Front cap of a weatherproof zoom-camera housing on a patrol robot. Heights count back from its front face, on the lens axis, mm.

- It closes a tube whose front end is at 26: a 126 circle with flats 114 apart, walls 3 and 4 thick. Four M3 tapped holes at 45° on a 113 circle; M3 × 30 screws.
- Window: glass 56 × 2, glued in from the front.
- Lens: 46 across, its front at 10.
- Wiper: pivot 43 below the axis. Its gear motor has a 4 mm boss 0.8 high, and two M1.6 threads, 2 deep, at 4.5 either side; M1.6 × 4 screws. A greased felt ring, 12.5 inside, 15 outside and 1 high, is glued to the cap round these three holes, and keeps rain and dust out under the arm's hub.
- The blade sweeps glass and surround, which must be level.
- Two lugs on the arm, reaching 14 from the pivot with 2 mm tip radius, must meet a fixed rim 2° beyond each end of the 105° sweep. About 10 N.
- Rain, dust, sun.
- 150 a year.

The cap needs a flat, level wiping surface and exact seats, so it is milled from 6061-T6 plate and powder coated with the seats masked.

A round recess, 104 mm across and 2 mm deep, does two jobs. The wiper sweeps inside it, and its rim stops the arm's lugs, so no separate stops are needed. The glass lies in a 56.2 mm seat 4 mm deep, which brings its face level with the recess's floor. Behind it a ledge 3 mm wide leaves a 50 mm opening, and the 46 mm lens looks through with 2 mm all round.

The face is 6 mm thick. The tiny M1.6 heads sit 3.4 mm down, which leaves 2.6 mm under them, so a 4 mm screw enters the motor by 1.4 mm and doesn't bottom. Behind the face the cap is hollowed to the tube's own wall line, which gives the wiper motor its room. The M3 heads are sunk 4 mm.

The part in CadQuery (millimetres):

```python
"""Zoom front."""

import math
import cadquery as cq

CAMERA_R = 63
CAMERA_FLAT = 57
CAMERA_PORT_R = 56.5
CAMERA_Y = (-110, -84, 92, 98)  # face, front and rear end of the tube, back
LENS_D = 56
ZOOM_RECESS = 104
WIPER_DROP = 43
FACE_T = 6
RECESS_DEPTH = 2
WIPER_SCREWS = [(4.5, 0), (-4.5, 0)]
WIPER_SCREW_SEAT = 3.4
CLEARANCE = {1.6: 1.8, 2.5: 2.9, 3: 3.4, 4: 4.5, 5: 5.5, 6: 6.6, 8: 9}
ROOM_WALL = 3
ROOM_CORNER_R = 4.2


def sin(degrees):
    return math.sin(math.radians(degrees))


def cos(degrees):
    return math.cos(math.radians(degrees))


def polar(r, degrees):
    return r * cos(degrees), r * sin(degrees)


def circle_of(r, count, start=0):
    return [polar(r, start + 360 * k / count) for k in range(count)]


def holes(points, d, depth):
    """Cutters that go down from the face at z = 0."""
    return cq.Workplane("XY").pushPoints(points).circle(d / 2).extrude(-depth)


CAMERA_PORTS = circle_of(CAMERA_PORT_R, 4, 45)


def camera_outline(r, flat, depth, z=0):
    """A circle with two flats; x runs across the robot, y up and z forward."""
    level = cq.Workplane("XY", origin=(0, 0, z))
    return level.circle(r).extrude(-depth).intersect(
        level.rect(2 * flat, 2 * CAMERA_R).extrude(-depth)
    )


def camera_room(z, height, port_r=4.5):
    # the room less its corner radius, then grown back to round the corners
    core = camera_outline(
        CAMERA_R - ROOM_WALL - ROOM_CORNER_R,
        CAMERA_FLAT - ROOM_WALL * 4 / 3 - ROOM_CORNER_R,
        1,
        z,
    ).cut(
        cq.Workplane("XY", origin=(0, 0, z))
        .polarArray(CAMERA_PORT_R, 45, 360, 4)
        .circle(port_r + ROOM_CORNER_R)
        .extrude(-1)
    )
    return (
        core.faces(">Z")
        .wires()
        .toPending()
        .offset2D(ROOM_CORNER_R, "arc")
        .extrude(height, combine=False)
    )


FACE_L = CAMERA_Y[1] - CAMERA_Y[0]


def camera_front(wall):
    """The front cap of a housing before its openings: the face lies on z = 0."""
    return (
        camera_outline(CAMERA_R, CAMERA_FLAT, FACE_L)
        .cut(camera_room(-FACE_L, FACE_L - wall))
        .cut(holes(CAMERA_PORTS, CLEARANCE[3], FACE_L))
        .cut(holes(CAMERA_PORTS, 6, 4))
    )


wiper_screws = [(x, -WIPER_DROP) for x, _ in WIPER_SCREWS]

result = (
    camera_front(FACE_T)
    .cut(holes([(0, 0)], ZOOM_RECESS, RECESS_DEPTH))
    .cut(holes([(0, 0)], LENS_D - 6, FACE_T))
    .cut(holes([(0, 0)], LENS_D + 0.2, 4))
    .cut(holes([(0, -WIPER_DROP)], 4.2, FACE_T))
    .cut(holes(wiper_screws, CLEARANCE[1.6], FACE_T))
    .cut(holes(wiper_screws, 3.3, WIPER_SCREW_SEAT))
)
```
